This fitting takes the reference hose of an aircraft suction transducer and leads its air into the body.

Measure from the body's axis. The body is a 25.4 mm cylinder in 316L. Its 10 mm socket stands square to the axis, with a flat floor at 10 mm. There your part must hold down a loose filter disc, 9.8 x 0.38 mm, over a 3 mm air hole. Reach 35 mm at most.

The hose needs an AS4395 size 4 male end: 14 mm long, 7/16-20 UNF, 37 degree cone from 9.1 to 4.9 mm, 4.4 mm bore. Its nut is tightened to 7 N m with the body held; sideways knocks reach 100 N.

Expect damp air at -40 to +70 °C and 68 kPa of suction. The whole air path may leak 1e-6 mbar l/s, with no seal to renew. We need 1,000 a year.

A weld keeps the joint tight without a seal. The fitting is 316L like the body, so it welds without filler. It is turned from bar: flare end first, foot in a second set-up.

- **Foot:** 9.95 mm across, which leaves 0.05 mm of play in the socket. Its end face traps the filter.
- **Weld:** the round body leaves about 1.1 mm of seat at the shallowest places, or 35 mm² round the foot. The nut's 7 N m puts 1,400 N on it, or 40 MPa. The knock adds 100 N x 20 mm / 90 mm³ = 22 MPa.
- **Foot length:** 6 mm. The thread overhangs the seam by 0.6 mm but starts 5.7 mm off the body, so the weld beam can slant in beneath it.
- **Thread relief:** 9.2 mm across, below the thread's root, so the tool runs out freely. The nut's torque gives 7,000 / 145 = 48 MPa here.
- **Reach:** 30.4 mm from the axis.

The model, in build123d:

```python
"""Side fitting. z runs outward from the foot's end face, which sits on the filter 10.38 mm from the body's axis."""

import math
from build123d import *

SLIP = 0.05  # play of a spigot in its seat
SEAM_EDGE = 0.15
PORT_D = 11.11
PORT_L = 14
PORT_BORE = 4.4
FLARE_ANGLE, FLARE_TIP_D, FLARE_D, FLARE_NOSE_L = 37, 4.9, 9.1, 3.4
PORT_RELIEF_D, PORT_RELIEF_L, PORT_LEAD = 9.2, 2, 1
FOOT_D = 10
FOOT_L = 6
PORT_THREAD = (PORT_RELIEF_L, PORT_L - FLARE_NOSE_L)


def land(d, z0, z1, start=0, end=0):
    """A length of one diameter with its two chamfers; in a bore they are negative."""
    corners = [(d - 2 * start, z0), (d, z0 + abs(start)), (d, z1 - abs(end)), (d - 2 * end, z1)]
    return list(dict.fromkeys(corners))


def flare_end(z):
    start, end = PORT_THREAD
    cone = (FLARE_D - FLARE_TIP_D) / 2 / math.tan(math.radians(FLARE_ANGLE))
    return (land(PORT_RELIEF_D, z, z + start) + land(PORT_D, z + start, z + end - PORT_LEAD)
            + land(FLARE_D, z + end, z + PORT_L - cone) + [(FLARE_TIP_D, z + PORT_L)])


FITTING_OUT = land(FOOT_D - SLIP, 0, FOOT_L, SEAM_EDGE) + flare_end(FOOT_L)
FITTING_IN = land(PORT_BORE, 0, FOOT_L + PORT_L)


def half_section(outside, inside=None):
    """The sketch between two profiles, or between one and the axis."""
    corners = outside + (inside or land(0, outside[0][1], outside[-1][1]))[::-1]
    with BuildSketch(Plane.XZ) as sketch:
        Polygon(*[(d / 2, z) for d, z in corners], align=None)
    return sketch.sketch


outside = FITTING_OUT
inside = FITTING_IN
arc = 360

with BuildPart() as piece:
    revolve(half_section(outside, inside), revolution_arc=arc)

result = piece.part
```
